A pair of these links passes the thrust of a circuit breaker's toggle to the bar that closes its contacts, one link on each side of the centre plane, so 100,000 breakers a year need 200,000. Each joins a 3 mm rivet, which is fixed to it, to a 4 mm knee pin that turns in it, with centres 11.4 mm apart; it seats against a bush face 2.5 mm from the centre plane, beside another link that ends at 2.35 mm, and spring coils pass at 3.95 mm. It carries 86 N with the contacts closed and an estimated 272 N for an instant when a fault throws them open, and works greased inside a closed case, indoors from −5 °C.

Between the neighbouring link and the spring coils there is 1.6 mm of width. A flat link of 1.2 mm sheet stands 0.15 mm from the one and 0.25 mm from the other. At 200,000 a year I pierce and blank it.

The knee pin turns in its hole under load, so the steel is 16MnCr5, case hardened and blackened. Even in a fault the pin presses with only 272 / (4 x 1.2) = 57 MPa, so wear sets the material, not strength.

The outline is a plain slot shape 7.2 mm wide and 18.6 mm long. Round the 4.1 mm knee hole that leaves 1.55 mm of metal, more than the sheet's thickness, so the hole can be pierced without tearing the edge. The rivet's hole is 3.1 mm, 0.1 mm over its shank. The link is symmetrical through its thickness, so one tool makes both sides and it can't be fitted the wrong way round.

CAD program (build123d, mm):

```python
"""Lower link, drawn with its middle at x = 0; fitted, its middle lies 3.1 mm to either side of the breaker's centre plane.

DRIVE is the rivet's centre and KNEE the knee pin's, as (y, z).
"""

from build123d import *

WIDTH = 107
LINK_T = 1.2
PIN_D = 4
TENON_D = 3
PIVOT_PLAY = 0.1
DRIVE = (6.8, 35.5)
KNEE = (1.1, 45.4)
LOBE_R = 2.5


def outline(corners, radius=0):
    """A polygon; a corner's third number is its own radius."""
    with BuildSketch(mode=Mode.PRIVATE) as sketch:
        points = [c[:2] for c in corners]
        area = sum(a[0] * b[1] - a[1] * b[0] for a, b in zip(points, points[1:] + points[:1]))
        Polygon(*(points if area > 0 else points[::-1]), align=None)
        for x, y, r, *_ in [(*c, radius) for c in corners]:
            if r:
                fillet(sketch.vertices().sort_by_distance((x, y, 0))[0], r)
    return sketch.sketch


def cross_holes(*holes):
    """Holes along x: (centre, diameter)."""
    for centre, diameter in holes:
        with Locations((0, *centre)):
            Cylinder(diameter / 2, WIDTH, rotation=(0, 90, 0), mode=Mode.SUBTRACT)


end = DRIVE
width = 7.2
lobes = ()
cam = ()

with BuildPart() as link:
    with BuildSketch(Plane.YZ):
        for centre, across in [(end, width), *[(lobe, 2 * LOBE_R) for lobe in lobes]]:
            SlotCenterPoint((Vector(end) + Vector(KNEE)) / 2, centre, across)
        if cam:
            add(outline(cam, 1.5))
        for amount in (1.5, -1.5):  # no effect here: a plain slot has no inside corners to round
            offset(amount=amount)
    extrude(amount=LINK_T / 2, both=True)
    cross_holes((end, TENON_D + 0.1), (KNEE, PIN_D + PIVOT_PLAY))

result = link.part
```
